- A motor driver board in a closed robot joint loses 9 W at its power switches. This part takes that heat sideways to two posts.
- Datum: the middle of the power switches, on the board's surface.
- A soft thermal pad, 30 × 14 mm and 3 mm thick before it is squeezed, lies there; the part's underside is held 2.8 mm above the board.
- Posts: 12 mm across with M4 screws through them, at x = ±48.5 mm, their ends level with that underside.
- It goes in through a 148 mm round opening.
- Allow 10 K between pad and post.
- 80 a year, two to a robot.

The path is straight, so a piece of flat bar is enough: 110 × 15 × 8 mm, sawn to length, with two 4.5 mm holes 97 mm apart drilled in a jig.

The 15 mm width covers the 14 mm pad and the 12 mm posts. The length runs 6.5 mm past each hole's centre, so the posts' ends are fully covered.

The thickness follows from the heat. Each side carries 4.5 W over about 33 mm from the pad's edge to the post's centre. With 120 mm² of 6061 at about 167 W/m K that is 1.7 K/W, or 7.5 K. At 5 mm it would be 12 K, over the limit.

The faces stay bare, because a coat would add resistance where pad and posts touch.

The model, in FreeCAD:

```python
"""Heat bar. z = 0 is its underside, 2.8 mm above the board's surface."""

import FreeCAD as App
import Part
from FreeCAD import Vector

CLEAR = {2.5: 2.9, 3: 3.4, 4: 4.5, 5: 5.5, 6: 6.6, 8: 9, 10: 11, 16: 17.5}
HEAT_BAR_L = 110
HEAT_BAR_W = 15
HEAT_BAR_T = 8
HEAT_POST_PITCH = 97
HEAT_M = 4

bar = Part.makeBox(HEAT_BAR_L, HEAT_BAR_W, HEAT_BAR_T, Vector(-HEAT_BAR_L / 2, -HEAT_BAR_W / 2, 0))
heat_bar_holes = [Part.makeCylinder(CLEAR[HEAT_M] / 2, HEAT_BAR_T + 1, Vector(x, 0, -0.5))
                  for x in (HEAT_POST_PITCH / 2, -HEAT_POST_PITCH / 2)]

result = bar.cut(heat_bar_holes)
Part.show(result)
```
